Innermost shaft of a robot wrist: it drives the twist axis, and the paint hoses run through it. Measure back from the crossing of its axis with the next, 60° away. There it meets an equal bevel ring, module 3, 24 teeth, 7 mm wide. Two 60 x 76 x 8 bearings carry it, at 32 to 40, with a 0.5 mm shim ahead, and at 167 to 175. A ring gear of 60 mm bore follows to 196, with a 4 x 4 x 18 key centred at 185; an M60 x 1.5 nut to 204; and a 58 mm lip seal at 205 to 213, its lip at 207. The tube round it has a 62 mm bore.

Inside, a liner of 52 mm outside is pressed in from the back, up to 28.8; its collar begins at 216. From the front a 54.7 mm pipe enters to 28, with an O-ring at 24.5 that seals in 55 mm. Peak torque is 45 N m. Yearly: 300.

The hoses fix the inside and the bearings the outside, which leaves a 4 mm wall between 52 and 60 mm. Peak torque gives only about 2.4 MPa of shear in the full wall.

From the front come the bevel teeth, 74.4 mm over their tips, a 66 mm shoulder for the shim, and one 60 mm seat for both bearings and the gear. The M60 thread ends in a groove that reaches just under the gear, so the nut can draw everything tight. Last is the 58 mm seal track, with a 17° cone that opens the lip. All parts slide on from the back. The key seat leaves 1.8 mm of wall.

The front bore opens to 55 mm, down to 28.3 mm, for the pipe and its O-ring.

Teeth and seal track both need a hard skin, with a fine thread between them. I nitride the 42CrMo4, which needs no quench and so distorts this thin tube little. It is turned from tube, its teeth and key seat are milled, and the fits are ground.

The part in CadQuery (millimetres):

```python
"""Twist sleeve. The crossing of the axes is z = 0 and +z looks forward, so distances back from it are negative heights."""

import math
import cadquery as cq

EDGE = 0.5  # lead-in of seats and turned edges
LIP_LEAD = 17  # degrees, on the end of a shaft that enters a lip seal
TIGHT = 0.01  # drawn on the seat of a bearing or a wrist gear, twice that from 50 mm; the seat is ground to k5, at 60 mm +0.002 to +0.015


def polar(radius, angle):
    return radius * math.cos(math.radians(angle)), radius * math.sin(math.radians(angle))


def involute_half_width(module, teeth, radius, backlash):
    """Half the angle that a 20 degree tooth fills at a radius, in degrees."""
    base = module * teeth / 2 * math.cos(math.radians(20))
    unrolled = [math.tan(a) - a for a in (math.radians(20), math.acos(min(1, base / radius)))]
    return math.degrees((math.pi / 2 - backlash / module) / teeth + unrolled[0] - unrolled[1])


WRIST_TILT = 60  # between the sleeve's axis and the next
SEAL_D = 58
SEAL_LEAD = 6
CORE_BORE = 60
JOURNAL = CORE_BORE + 2 * TIGHT
SHOULDER = -32
SHIM_T = 0.5
NUT_D, NUT_PITCH = 60, 1.5
NUT_START, NUT_Z = -204, -196
WRIST_BORE = 52
TWIST_SLEEVE_END = -216
LINER_SEAT = 55
LINER_SEAT_DEEP = 28.3
KEY_FLOOR = CORE_BORE / 2 - 2.2
KEY_Z = -185
KEY_WIDTH, KEY_LENGTH = 4, 18

# Straight stub teeth of one of two equal rings whose axes are tilted
MODULE = 3
TEETH = 24
TOOTH_WIDTH = 7
BACKLASH = 0.015  # off each ring; a shim sets it
ADDENDUM = 2.4
DEDENDUM = 3.2
CONE = MODULE * TEETH / 2 / math.cos(math.radians(WRIST_TILT / 2))
TOE = 1 - TOOTH_WIDTH / CONE


def tip(share):
    """Radius and height of the blank's face cone at a share of the cone distance."""
    (r, z), (dz, dr) = polar(CONE, WRIST_TILT / 2), polar(ADDENDUM, WRIST_TILT / 2)
    return round(2 * (r + dr) * share, 2) / 2, round((dz - z) * share, 2)


def flank():
    """(height, half width of the gap) at root, pitch line and over the tip."""
    teeth = TEETH / math.sin(math.radians(WRIST_TILT / 2))
    pitch = MODULE * teeth / 2
    spots = [polar(pitch + h, 180 / teeth - involute_half_width(MODULE, teeth, pitch + h, BACKLASH))
             for h in (-DEDENDUM, 0, ADDENDUM + 0.4)]
    return [(x - pitch, y) for x, y in spots]


def gap_section(share):
    """Outline of the first gap, square to the pitch cone at a share of the cone distance."""
    c, s = polar(1, WRIST_TILT / 2)
    plane = cq.Plane((CONE * share * c, 0, -CONE * share * s), (s, 0, c), (-c, 0, s))
    root, middle, top = [(h * share, w * share) for h, w in flank()]
    return (
        cq.Workplane(plane)
        .moveTo(*root)
        .threePointArc(middle, top)
        .lineTo(top[0], -top[1])
        .threePointArc((middle[0], -middle[1]), (root[0], -root[1]))
        .close()
        .val()
    )


lip_r = round(SEAL_D - 2 * SEAL_LEAD * math.tan(math.radians(LIP_LEAD)), 1) / 2
bore_r = WRIST_BORE / 2
bore_edge = 0.3 * (lip_r - bore_r)
seat_r = LINER_SEAT / 2
seat_edge = 0.3 * (seat_r - bore_r)
collar_r = CORE_BORE / 2 + 3
collar_z = SHOULDER + SHIM_T
ring_z = SHOULDER + 2
relief_r = NUT_D / 2 - 0.75 * NUT_PITCH  # the groove in which the shaft's thread ends
relief_z = NUT_Z - 2 * NUT_PITCH + EDGE
heel_r, heel_z = tip(1)
toe_r, toe_z = tip(TOE)

profile = [
    (bore_r + bore_edge, TWIST_SLEEVE_END),
    (lip_r, TWIST_SLEEVE_END),
    (SEAL_D / 2, TWIST_SLEEVE_END + SEAL_LEAD),
    (SEAL_D / 2, NUT_START),
    (NUT_D / 2 - 0.3, NUT_START),
    (NUT_D / 2, NUT_START + 0.3),
    (NUT_D / 2, relief_z),
    (relief_r, relief_z),
    (relief_r, relief_z + 2 * NUT_PITCH),
    (JOURNAL / 2, relief_z + 2 * NUT_PITCH),
    (JOURNAL / 2, collar_z),
    (collar_r - 0.45, collar_z),
    (collar_r, collar_z + 0.45),
    (collar_r, ring_z),
    (heel_r - EDGE, ring_z),
    (heel_r, ring_z + EDGE),
    (heel_r, heel_z),
    (toe_r, toe_z),
    (seat_r, round(toe_z - (toe_r - seat_r), 2)),
    (seat_r, -LINER_SEAT_DEEP),
    (bore_r + seat_edge, -LINER_SEAT_DEEP),
    (bore_r, -LINER_SEAT_DEEP - seat_edge),
    (bore_r, TWIST_SLEEVE_END + bore_edge),
]
sleeve = cq.Workplane("XZ").polyline(profile).close().revolve(360, (0, 0, 0), (0, 1, 0))

gap = cq.Solid.makeLoft([gap_section(TOE - 0.2), gap_section(1.15)], True)
for k in range(TEETH):
    sleeve = sleeve.cut(cq.Workplane(obj=gap.rotate((0, 0, 0), (0, 0, 1), 360 * k / TEETH)))

# The seat of a round-ended DIN 6885 key on +x
key = (
    cq.Workplane(cq.Plane((KEY_FLOOR, 0, KEY_Z), (0, 0, 1), (1, 0, 0)))
    .slot2D(KEY_LENGTH, KEY_WIDTH)
    .extrude(KEY_WIDTH)
)

result = sleeve.cut(key)
```
